- Job: pressure housing and rod bearing of a small air cylinder. Datum: the shoulder on its bracket, x = 0, forward positive; heights from the rod axis.
- Bracket: 4.5 mm upright, 14.2 mm hole, then an M14 x 1 nut 4 mm thick.
- Rod 5.96 mm; lip seal 6 x 9 x 2.
- Piston for a 15 mm bore: 13 mm long with bumpers, stroke 10 mm. Its O-ring stands 15.3 mm across before entry. An 8.4 mm boss at its front needs room when the bumper gives 0.5 mm.
- Rear cover 15.95 x 4.7 mm with O-ring 14.5 x 1, held by circlip DIN 472 16 x 1.
- Two M5 elbow fittings on top: housing radius 4.8 mm, reach 16.4 mm.
- One round switch 4 x 22 mm, on the left, and a place for a second on the right; a clamp with an M2.5 screw on each side.
- 0.7 MPa, proof 1.05 MPa; knocks of 470 N forward, 430 N back.
- Width up to 25 mm. 1,000 a year.

One piece has to seal, guide and carry threads, so I choose free-cutting brass, on which a greased rod can run without a bush. The outside is milled from flat bar; nose and bore are turned afterwards, which clears burrs from the air passages.

The room for the piston is 23 mm: 13 mm of piston plus the stroke. A 9 mm pocket in the front wall takes the boss. The O-ring passes a 15.6 mm throat and a ramp before it meets the bore. The rear passage opens in that throat and the front one just behind the front wall, so the ring crosses neither.

The ports are 22 mm apart, more than 16.4 + 4.8 mm, so an elbow can swing past its neighbour. Switch grooves flank a 10 mm ridge that carries ports and clamp threads. They leave 1.0 mm of wall at the cover's seat, stressed to 1.05 × 16 / (2 × 1.04) = 8 MPa at proof.

The model, in build123d:

```python
"""Body."""

from build123d import *

BORE = 15
STROKE = 10
EDGE = 0.3  # broken edges and lead-ins
BODY_L, BODY_W = 36, 20
BODY_BOTTOM, BODY_BEVEL = -10, 3.5
SHOULDER_Z = 7.2
RIDGE_W, RIDGE_TOP = 10, 15.5
BODY_EDGE = 0.2  # along the shoulders and the ridge
SWITCH_D, SWITCH_Y = 4, 6.1  # a round groove at each side of the ridge, for a 4 mm reed switch
SWITCH_Z = SHOULDER_Z + SWITCH_D / 2
CROSS_X, CROSS_Z = (-15, -21), 13.2  # tapped through, for the far and the near switch clamp
NOSE_D = 14
NOSE_L = 9.5
NOSE_CHAMFER = 0.7
PORT_X = (-7, -29)  # front port, rear port
PORT_D, PORT_PITCH = 5, 0.8  # M5 air ports
PORT_TAP_DEPTH, PORT_DRILL_DEPTH = 4.6, 5.9
PASSAGE_D = 1.5
PASSAGE_X = (PORT_X[0], -28.2)  # the piston seal crosses neither: one lies ahead of its travel, one in the throat
GUIDE_D = 6
MOUTH_D, SEAL_EDGE = 6.4, 0.2  # the mouth clears the rod, which runs only in the greased guide; the rod seal meets broken edges
ROD_GROOVE_D, ROD_GROOVE_W, ROD_GROOVE_X = 9, 2.4, 7.5  # rod seal groove and its front wall
POCKET_D, POCKET_L = 9, 1  # takes the piston plate's boss
SEAT_D = 16  # rear cover's seat
SEAT_LEAD_D, SEAT_LEAD_L = 16.6, 0.6  # eases the cover seal into the mouth and out of the circlip groove
THROAT_D, THROAT_END = 15.6, -27.2  # wider than the piston seal; the rear port opens into it
BORE_LEAD_L = 1.1  # 15 degree ramp from the throat that eases the piston seal in, ISO 3601-2
CIRCLIP_GROOVE_D, CIRCLIP_GROOVE_W, CIRCLIP_LAND = 16.8, 1.1, 1.2  # DIN 472 16 x 1
CIRCLIP_X = -BODY_L + CIRCLIP_LAND + CIRCLIP_GROOVE_W
COVER_D = 15.95
COVER_GROOVE_W = 1.4
COVER_REAR_LAND, COVER_FRONT_LAND = 0.8, 2.5  # the front land spans the circlip groove and guides the cover before its seal is squeezed
COVER_T = COVER_REAR_LAND + COVER_GROOVE_W + COVER_FRONT_LAND
COVER_FACE = CIRCLIP_X + COVER_T
SEAT_CONE = [(COVER_FACE - EDGE - (d - COVER_D) / 2, d) for d in (SEAT_D, THROAT_D)]  # x and diameter of the step that the cover's chamfer stops on
PISTON_GROOVE_W = 2
PISTON_REAR_LAND, PISTON_FRONT_LAND = 2.2, 1.2  # the rear land keeps the seal off the ramp when the bumper gives
PISTON_T = PISTON_REAR_LAND + PISTON_GROOVE_W + PISTON_FRONT_LAND
HUB_L = 3.1
PLATE_T = 1.5
BUMPER_T = 1.5
FRONT_WALL = COVER_FACE + 2 * BUMPER_T + PISTON_T + HUB_L + PLATE_T + STROKE
SCREW_D = 2.5
UP = (Align.CENTER, Align.CENTER, Align.MIN)
DOWN = (Align.CENTER, Align.CENTER, Align.MAX)

side, ridge = BODY_W / 2, RIDGE_W / 2
rear, groove_rear = -BODY_L, ROD_GROOVE_X - ROD_GROOVE_W
with BuildPart() as body:
    with BuildSketch(Plane.YZ) as profile:
        Polygon((0, BODY_BOTTOM), (side - BODY_BEVEL, BODY_BOTTOM), (side, BODY_BOTTOM + BODY_BEVEL), (side, SHOULDER_Z),
                (SWITCH_Y, SHOULDER_Z), (ridge, SWITCH_Z), (ridge, RIDGE_TOP), (0, RIDGE_TOP), align=None)
        chamfer([v for v in profile.vertices() if (v.X, v.Y) in ((side, SHOULDER_Z), (ridge, RIDGE_TOP))], BODY_EDGE)
        with Locations((SWITCH_Y, SWITCH_Z)):
            Circle(SWITCH_D / 2, mode=Mode.SUBTRACT)
        mirror(about=Plane.YZ)
    extrude(amount=-BODY_L)
    with BuildSketch(Plane.YZ):
        Circle(NOSE_D / 2)
    extrude(amount=NOSE_L)
    chamfer(body.edges().group_by(Axis.X)[-1], NOSE_CHAMFER)
    # From the rear: circlip groove, cover seat, throat, bore, pocket, rod guide, seal groove, mouth
    with BuildSketch(Plane.XY):
        Polygon(*[(x, d / 2) for x, d in (
            (rear, 0), (rear, SEAT_LEAD_D), (rear + SEAT_LEAD_L, SEAT_D), (rear + CIRCLIP_LAND, SEAT_D),
            (rear + CIRCLIP_LAND, CIRCLIP_GROOVE_D), (CIRCLIP_X, CIRCLIP_GROOVE_D), (CIRCLIP_X, SEAT_LEAD_D), (CIRCLIP_X + SEAT_LEAD_L, SEAT_D),
            *SEAT_CONE, (THROAT_END, THROAT_D), (THROAT_END + BORE_LEAD_L, BORE), (FRONT_WALL, BORE),
            (FRONT_WALL, POCKET_D), (FRONT_WALL + POCKET_L, POCKET_D), (FRONT_WALL + POCKET_L, GUIDE_D + 4 * EDGE), (FRONT_WALL + POCKET_L + 2 * EDGE, GUIDE_D),
            (groove_rear - SEAL_EDGE, GUIDE_D), (groove_rear, GUIDE_D + 2 * SEAL_EDGE), (groove_rear, ROD_GROOVE_D), (ROD_GROOVE_X, ROD_GROOVE_D),
            (ROD_GROOVE_X, MOUTH_D + 2 * SEAL_EDGE), (ROD_GROOVE_X + SEAL_EDGE, MOUTH_D),
            (NOSE_L - SEAL_EDGE, MOUTH_D), (NOSE_L, MOUTH_D + 2 * SEAL_EDGE), (NOSE_L, 0))], align=None)
    revolve(axis=Axis.X, mode=Mode.SUBTRACT)
    with Locations(*[(x, 0, RIDGE_TOP) for x in PORT_X]):
        CounterSinkHole(PORT_D / 2, PORT_D / 2 + EDGE, PORT_TAP_DEPTH, 90)
        Cylinder((PORT_D - PORT_PITCH) / 2, PORT_DRILL_DEPTH, align=DOWN, mode=Mode.SUBTRACT)
    with Locations(*[(x, 0, 0) for x in PASSAGE_X]):
        Cylinder(PASSAGE_D / 2, RIDGE_TOP, align=UP, mode=Mode.SUBTRACT)
    with Locations(*[Location((x, way * ridge, CROSS_Z), (-90 * way, 0, 0)) for x in CROSS_X for way in (-1, 1)]):
        CounterSinkHole(SCREW_D / 2, SCREW_D / 2 + EDGE / 2, ridge, 90)

result = body.part
```
